A humanoid's chest needs a front wall that joins its shoulders and neck to the deck above the waist, sharing with a like wall 86 mm behind it the 30 N m that each shoulder can put out in swinging an arm, whether fore and aft or out to the side. Heights z are from the waist's pitch axis and y is sideways from the middle: M4 threads wait behind the wall in the deck at y = ±44, z = 114, in the shoulder mounts at y = ±58, z = 284 and 296, and in the neck's deck at y = ±16, z = 297 mm. On its front it carries a speaker on M3 screws at y = ±40, z = 188, an upright light board at y = 0, z = 234 and 290, and two plastic covers screwed on from behind at y = ±58, z = 130, 168, 206 and 236; 50 a year are needed.

All the joints lie in one plane, so a flat plate is enough: 132 × 197 mm, laser-cut from 4 mm sheet.

Both arms swinging fore and aft together put 60 N m into the pair of walls, or 60/0.086 = 700 N along each. The narrowest place is beside the lower window, where two 20 mm strips each lose 3.4 mm to a screw hole. That leaves 133 mm² and about 5 N/mm². An arm swung out to the side loads the walls harder, as its 30 N m bends each of them in its own plane with 15 N m. Even if the 16 mm band above an upper window took all of that, with a section modulus of 167 mm³ at its 4.5 mm hole, it would see 15000/167 = 90 N/mm². Cheaper 6061-T6 yields at 240 N/mm² and is ample here, and thickness is set by the threads instead: 4 mm gives an M3 screw eight turns.

With that much strength in hand, three windows take out about a third of the area and save some 90 g. The bands left between them carry the speaker and the light board. Clearance holes of 4.5 mm serve the frame's screws and 3.4 mm the covers'; only the speaker's and light board's holes are tapped.

CAD program (FreeCAD, mm):

```python
"""Front cage plate."""

import FreeCAD as App
import Part
from FreeCAD import Vector

SHOULDER_Z = 290
NECK_Z = 341
NECK_RISE = 38
CLEAR = {2: 2.4, 2.5: 2.9, 3: 3.4, 4: 4.5, 5: 5.5}  # ISO 273, medium
CAGE_T = 4
CAGE_Y = 66
DECK_Z = 110
DECK_T = 8
DECK_EDGE = [(y, DECK_Z + DECK_T / 2) for y in (-44, 44)]
SHOULDER_EDGE = [(58, z) for z in (-6, 6)]
NECK_EDGE = [(y, NECK_Z - NECK_RISE - 6) for y in (-16, 16)]
CAGE_BOLTS = DECK_EDGE + NECK_EDGE + [(side * y, SHOULDER_Z + z) for side in (1, -1) for y, z in SHOULDER_EDGE]
LIGHT_HOLES = [(-28, 0), (28, 0)]
CHEST_LIGHT_Z = 262
SPEAKER_Z = 188
SPEAKER_HOLES = [(-40, 0), (40, 0)]
BELLY_SCREWS = [(y, z) for y in (-58, 58) for z in (130, 168)]
CHEST_SCREWS = [(y, z) for y in (-58, 58) for z in (206, 236)]


def prism(u0, u1, v0, v1, r):
    """A block of the plate's thickness with rounded corners."""
    box = Part.makeBox(u1 - u0, v1 - v0, CAGE_T, Vector(u0, v0, 0))
    corners = [e for e in box.Edges if e.BoundBox.ZLength > CAGE_T / 2]
    return box.makeFillet(r, corners)


def bore(d, spots):
    return [Part.makeCylinder(d / 2, CAGE_T, Vector(u, v, 0)) for u, v in spots]


def at_height(spots, z):
    return [(u, z + v) for u, v in spots]


def cage_plate(windows, clear, tapped):
    """Drawn flat: X is the robot's Y, and Y its height."""
    plate = prism(-CAGE_Y, CAGE_Y, DECK_Z - 3, SHOULDER_Z + 14, 5)
    cuts = bore(CLEAR[4], CAGE_BOLTS)
    for window in windows:
        cuts.append(prism(*window, 5))
    for d, spots in clear + tapped:
        cuts += bore(d, spots)
    return plate.cut(cuts)


windows = [(-46, 46, 126, 166), (14, 48, 214, 288), (-48, -14, 214, 288)]

result = cage_plate(
    windows,
    [(CLEAR[3], BELLY_SCREWS + CHEST_SCREWS)],
    [(3, at_height(SPEAKER_HOLES, SPEAKER_Z) + [(0, CHEST_LIGHT_Z + u) for u, _ in LIGHT_HOLES])],
)
Part.show(result)
```
